Base of an exoskeleton's left hip drive, hung on an arm from the pelvis. Datum: the hip axis and the plate's inner face; mm back / up.

- Bearing: outer ring 100 x 13, starting 4 out from the inner face. The gear housing clamps it with eight M4 on a 114 circle, from 22.5 degrees.
- Arm: flat on the inner face, 70 to 109 up; two M8 at 65 / 90 and 85 / 90, two 8 mm dowels at 60 / 80 and 92 / 100.
- Torque 157 N m; 144 N m sideways.
- Stops: for the thigh's 6 mm pin, on a 64 radius and 5.5 deep, 21 degrees behind and 108 ahead of straight down.
- Encoder reader: 15 wide, 41 to 62 back, two M2 at 57 / ±4.5; its lead leaves at 70.
- Circuit bracket: two M4 at 76 / ±21.
- 12 mm cable grommet at 90 / 22.
- Cover: 178 x 140, round nose, tail back.
- 60 a year.

Bearing, stop and dowels must agree in position, so this is a milled plate: 10 mm of 7075-T6 from a laser-cut blank, worked from both sides and anodised.

The outline follows the cover, with an ear up to the arm. From outside, a 100 mm seat is cut 6 deep, leaving a 4 mm lip under the bearing's ring.

From inside comes the stop: an arc slot 6.4 wide and 6 deep, whose ends meet the pin at both limits. At 157 N m the pin pushes with 157 / 0.064 = 2.45 kN, or 74 MPa on its 5.5 mm of contact.

The dowels stand 37.7 apart, so the torque puts 4.2 kN on each. Pressed 7 deep, they load the plate with 74 MPa too. The M8 screws are left to clamp and to take the sideways moment.

The reader lies in a 4 mm deep pocket, with a 9 mm hole for its lead and plug. A 6 mm pocket lightens the ear where no screw stands.

The model, in build123d:

```python
"""Left hip plate. From the hip axis x runs back, y up and z outward; the plate's inner face lies at z = 11."""

import math
from build123d import *

HIP_RANGE = (-21, 108)
KNEE_RANGE = (-2, 112)
LEFT = -1
CLEAR = {2: 2.4, 3: 3.4, 4: 4.5, 5: 5.5, 6: 6.6, 8: 9}
EDGE, REAMER_ROOM = 0.5, 0.6  # lead-in chamfers; a blind hole is drilled so much deeper than it is reamed
PRESS = 0.02
PLATE_Z, PLATE_T = 11, 10
PLATE_TOP = PLATE_Z + PLATE_T
HIP_PLATE = [(-67, 20), (-39, 112), (100, 112), (100, 20)]  # back and up from the hip axis
HIP_POCKET, HIP_POCKET_DEEP = [(-34, 77, 5), (44, 77, 5), (44, 104, 5), (-28, 104, 5)], 6
HIP_SCREWS = [(65, 90), (85, 90)]
HIP_DOWELS, HIP_DOWEL, HIP_DOWEL_DEEP = [(60, 80), (92, 100)], (8, 16), 7  # they carry the hip's torque into the arm
ROLLER_OD = 100
ROLLER_Z = 15
ROLLER_LIP = 88
FLANGE_PCD = 114
FLANGE_SCREWS = 8
READER = (41.4, 62, 15, 2)
READER_SCREWS = [(57, -4.5), (57, 4.5)]
READER_WAY = (70, 0)
READER_HOLE = 9
STOP_R, STOP_PIN, STOP_SLOT, STOP_DEEP = 64, (6, 16), 6.4, 6  # the pin meets the slot's metal at both ends of the joint's range
BRACKET_SCREWS = [(76, -21), (76, 21)]
HIP_CABLE_WAY = (90, 22)  # back and up from the hip axis
COVER_R = 70
HIP_TAIL = (58, 8, 50)
GROMMET_HOLE = 12


def sin(a):
    return math.sin(math.radians(a))


def cos(a):
    return math.cos(math.radians(a))


def tan(a):
    return math.tan(math.radians(a))


def circle_of(pcd, count, first=0):
    return [(pcd / 2 * cos(first + 360 * k / count), pcd / 2 * sin(first + 360 * k / count)) for k in range(count)]


FLANGE_HOLES = circle_of(FLANGE_PCD, FLANGE_SCREWS, 22.5)


def course(corners, inset=0.0, closed=False):
    """A line through corners (x, y[, radius]), moved to its left by inset: each corner as (where its arc starts, middle, end, turn, radius)."""
    spots, out = [Vector(c[0], c[1]) for c in corners], []
    for k, corner in enumerate(corners):
        before = (spots[k] - spots[k - 1] if k or closed else spots[1] - spots[0]).normalized()
        after = (spots[(k + 1) % len(spots)] - spots[k]).normalized() if closed or k < len(spots) - 1 else before
        turn = math.degrees(math.atan2(before.cross(after).Z, before.dot(after)))
        left = Vector(-before.Y - after.Y, before.X + after.X).normalized()
        spot = spots[k] + left * inset / cos(turn / 2)
        radius = corner[2] - math.copysign(1, turn) * inset if len(corner) > 2 else 0
        reach = radius * tan(abs(turn) / 2)
        out.append((spot - before * reach, spot + left * math.copysign(radius / cos(turn / 2) - radius, turn), spot + after * reach, turn, radius))
    return out


def edges_of(bends, closed=False):
    arcs = [Edge.make_three_point_arc(*bend[:3]) for bend in bends if bend[4]]
    pairs = zip(bends, bends[1:] + bends[:closed])
    return arcs + [Edge.make_line(a[2], b[0]) for a, b in pairs if (a[2] - b[0]).length > 1e-6]


def shape_of(corners):
    """A flat face inside corners (x, y[, radius])."""
    face = Face(Wire(edges_of(course(corners, closed=True), True)))
    return face if face.normal_at().Z > 0 else -face


def slab(sketch, low, high, mode=Mode.ADD, plane=Plane.XY):
    extrude(plane.offset(low).location * sketch, high - low, dir=plane.z_dir, mode=mode)


def turned(profile, mode=Mode.ADD, at=Location()):
    """Revolves (radius, z) points about z."""
    half = Face(Wire.make_polygon([(r, 0, z) for r, z in profile]))
    add(at * Solid.revolve(half, 360, Axis.Z), mode=mode)


def holes(points, d, low, high, plane=Plane.XY):
    add([plane.location * Solid.make_cylinder(d / 2, high - low, Plane((x, y, low))) for x, y in points], mode=Mode.SUBTRACT)


def inside_corners(face):
    return [v for v in face.outer_wire().vertices() if sum(face.is_inside((v.X + 0.2 * cos(a), v.Y + 0.2 * sin(a))) for a in range(7, 360, 15)) > 13]


def egg_arcs(tail):
    """Half of a cover's outline from nose to tail, as arcs (centre, radius, from, to)."""
    x, y, r = tail
    side = (x**2 + (COVER_R - y) ** 2 - r**2) / (2 * (COVER_R - y - r))
    meet = math.degrees(math.acos(x / (side - r)))
    return [((0, 0), COVER_R, 180, 90), ((0, COVER_R - side), side, 90, meet), ((x, y), r, meet, 0)]


def egg(tail):
    arcs = [[Vector(x + r * cos(a), k * (y + r * sin(a))) for a in (start, (start + end) / 2, end)] for k in (1, -1) for (x, y), r, start, end in egg_arcs(tail)]
    face = Face(Wire([*(Edge.make_three_point_arc(*a) for a in arcs), Edge.make_line(arcs[2][2], arcs[5][2])]))
    return face if face.normal_at().Z > 0 else -face


STOP_LAG = math.degrees((STOP_PIN[0] - STOP_SLOT) / 2 / STOP_R)


def stop_angles(joint, hand):
    """The centres of the arc slot's ends, from the tail."""
    low, high = (90 + HIP_RANGE[0], 90 + HIP_RANGE[1]) if joint == "hip" else (180 - KNEE_RANGE[1], 180 - KNEE_RANGE[0])
    return sorted((hand * (low - STOP_LAG), hand * (high + STOP_LAG)))


def stop_slot(joint, hand):
    with BuildSketch(mode=Mode.PRIVATE) as slot:
        SlotArc(Edge.make_circle(STOP_R, Plane.XY, *stop_angles(joint, hand)), STOP_SLOT)
    return slot.sketch


def reader_pocket():
    return bar_outline(36, 76, READER[2] + 1, 3.5)


def drive_seat(joint, hand):
    """Bearing seat, stop slot, reader pocket and threads of a base plate."""
    turned([(0, PLATE_Z), (ROLLER_LIP / 2, PLATE_Z), (ROLLER_LIP / 2, ROLLER_Z), (ROLLER_OD / 2, ROLLER_Z), (ROLLER_OD / 2, PLATE_TOP - EDGE),
            (ROLLER_OD / 2 + EDGE, PLATE_TOP), (0, PLATE_TOP)], Mode.SUBTRACT)
    slab(stop_slot(joint, hand), PLATE_Z, PLATE_Z + STOP_DEEP, Mode.SUBTRACT)
    slab(reader_pocket(), PLATE_Z, ROLLER_Z, Mode.SUBTRACT)
    holes([READER_WAY], READER_HOLE, PLATE_Z, PLATE_TOP)
    holes(FLANGE_HOLES + BRACKET_SCREWS, 4, PLATE_Z, PLATE_TOP)
    holes(READER_SCREWS, 2, PLATE_Z, PLATE_TOP)


def hip_side(points, hand):
    return [(x, -hand * up, *r) for x, up, *r in points]


def hip_plate_outline(hand):
    with BuildSketch() as outline:
        add(egg(HIP_TAIL))
        add(shape_of(hip_side([HIP_PLATE[0], (*HIP_PLATE[1], 10), (*HIP_PLATE[2], 6), HIP_PLATE[3]], hand)))
        fillet([v for v in inside_corners(outline.face()) if v.X > 0], 12)
    return outline.sketch


def bar_outline(start, end, wide, corner):
    return shape_of([(start, -wide / 2, corner), (end, -wide / 2, corner), (end, wide / 2, corner), (start, wide / 2, corner)])


hand = LEFT

with BuildPart() as plate:
    slab(hip_plate_outline(hand), PLATE_Z, PLATE_TOP)
    drive_seat("hip", hand)
    slab(shape_of(hip_side(HIP_POCKET, hand)), PLATE_Z, PLATE_Z + HIP_POCKET_DEEP, Mode.SUBTRACT)
    holes(hip_side(HIP_SCREWS, hand), CLEAR[8], PLATE_Z, PLATE_TOP)
    holes(hip_side(HIP_DOWELS, hand), HIP_DOWEL[0] - 0.2, PLATE_Z, PLATE_Z + HIP_DOWEL_DEEP + REAMER_ROOM)
    holes(hip_side(HIP_DOWELS, hand), HIP_DOWEL[0] - PRESS, PLATE_Z, PLATE_Z + HIP_DOWEL_DEEP)
    holes(hip_side([HIP_CABLE_WAY], hand), GROMMET_HOLE, PLATE_Z, PLATE_TOP)

result = plate.part
```
